Staff steady and push an indoor vehicle by a loop handle on each side of its mast. Design that loop; one design serves both sides, 600 a year.

Distances run sideways from the mast's centre plane, heights from the loop's middle. The mast's side face is at 102 mm, with round holes of 32.5 mm at heights of +110 and -110 mm. Inside, each leg rests with its rear side on a flat seat 30 mm wide, centred at 76 mm. There an M6 screw comes from behind into a steel plug, 24.7 mm across and 30 mm long, that sits in the leg's end. Cables run inside the mast up to 54 mm.

A gloved hand must fit between loop and mast. Nothing may stand out beyond 260 mm. The worst pull is 400 N forwards at the grip.

A round tube of 30 mm fills the hand, passes the 32.5 mm holes with room for a bend that is slightly off, and with a 2.5 mm wall takes the 24.7 mm plug. I bend it twice over a mandrel, at a centreline radius of 30 mm.

The grip stands at 213 mm, so 96 mm stay free to the mast, and its outside is at 228 mm. Between the bends it is straight for 160 mm. The legs end at 60 mm, clear of the cables.

Each leg takes 200 N. Where the plug ends, at 90 mm, that is 25 N m, or 18 MPa in the tube. The screws work harder: the leg levers on the seat's inner edge and pulls each with about 2.1 kN, which M6 bears. One 6.6 mm hole per leg, through the rear wall only, lets the screw reach the plug.

The part in build123d (millimetres):

```python
"""Handle."""

from collections import namedtuple
from build123d import *

FORE = (0, -1, 0)
PORT = (1, 0, 0)
SIDES = (1, -1)  # upper leg, lower leg
ON_BASE = (Align.CENTER, Align.CENTER, Align.MIN)
PITCH = {3: 0.5, 4: 0.7, 5: 0.8, 6: 1, 8: 1.25}  # ISO metric coarse
CLEARANCE = {3: 3.4, 4: 4.5, 5: 5.5, 6: 6.6, 8: 9}
SINK = 2.24  # head of ISO 10642 over its size
PORT_X = 76
HANDLE_D = 30
HANDLE_X = 213
HANDLE_SPAN = 220
HANDLE_R = 30
HANDLE_WALL = 2.5
HANDLE_ROOT = 60
Holes = namedtuple("Holes", "points along d depth tap sink ream blind", defaults=(0, 0, False, False))


def passing(size, points, along, depth, sunk=False):
    return Holes(points, along, CLEARANCE[size], depth, sink=SINK * size * sunk)


def facing(point, way):
    return Location(Plane(origin=point, z_dir=way))


def drilled_depth(holes):
    return holes.depth + 3 * PITCH.get(holes.tap, 0) if holes.blind else holes.depth


def drill(*patterns):
    """Cuts patterns of holes from the part that is being built."""
    for holes in patterns:
        radius = (holes.tap or holes.d) / 2
        with Locations(*[facing(point, holes.along) for point in holes.points]):
            Cylinder(radius, holes.depth, align=ON_BASE, mode=Mode.SUBTRACT)
            if holes.sink:
                Cone(holes.sink / 2, radius, holes.sink / 2 - radius, align=ON_BASE, mode=Mode.SUBTRACT)
            if holes.blind:
                Cylinder(holes.d / 2, drilled_depth(holes), align=ON_BASE, mode=Mode.SUBTRACT)
                with Locations((0, 0, drilled_depth(holes))):
                    Cone(holes.d / 2, 0, 0.3 * holes.d, align=ON_BASE, mode=Mode.SUBTRACT)


HANDLE_HOLES = [passing(6, [(PORT_X, HANDLE_D / 2, s * HANDLE_SPAN / 2) for s in SIDES], FORE, HANDLE_WALL + 2)]

with BuildPart() as handle:
    with BuildLine(Plane.XZ) as path:
        FilletPolyline((HANDLE_ROOT, -HANDLE_SPAN / 2), (HANDLE_X, -HANDLE_SPAN / 2), (HANDLE_X, HANDLE_SPAN / 2), (HANDLE_ROOT, HANDLE_SPAN / 2), radius=HANDLE_R)
    with BuildSketch(Plane((HANDLE_ROOT, 0, -HANDLE_SPAN / 2), z_dir=PORT)):
        Circle(HANDLE_D / 2)
        Circle(HANDLE_D / 2 - HANDLE_WALL, mode=Mode.SUBTRACT)
    sweep(path=path.line)
    drill(*HANDLE_HOLES)

result = handle.part
```
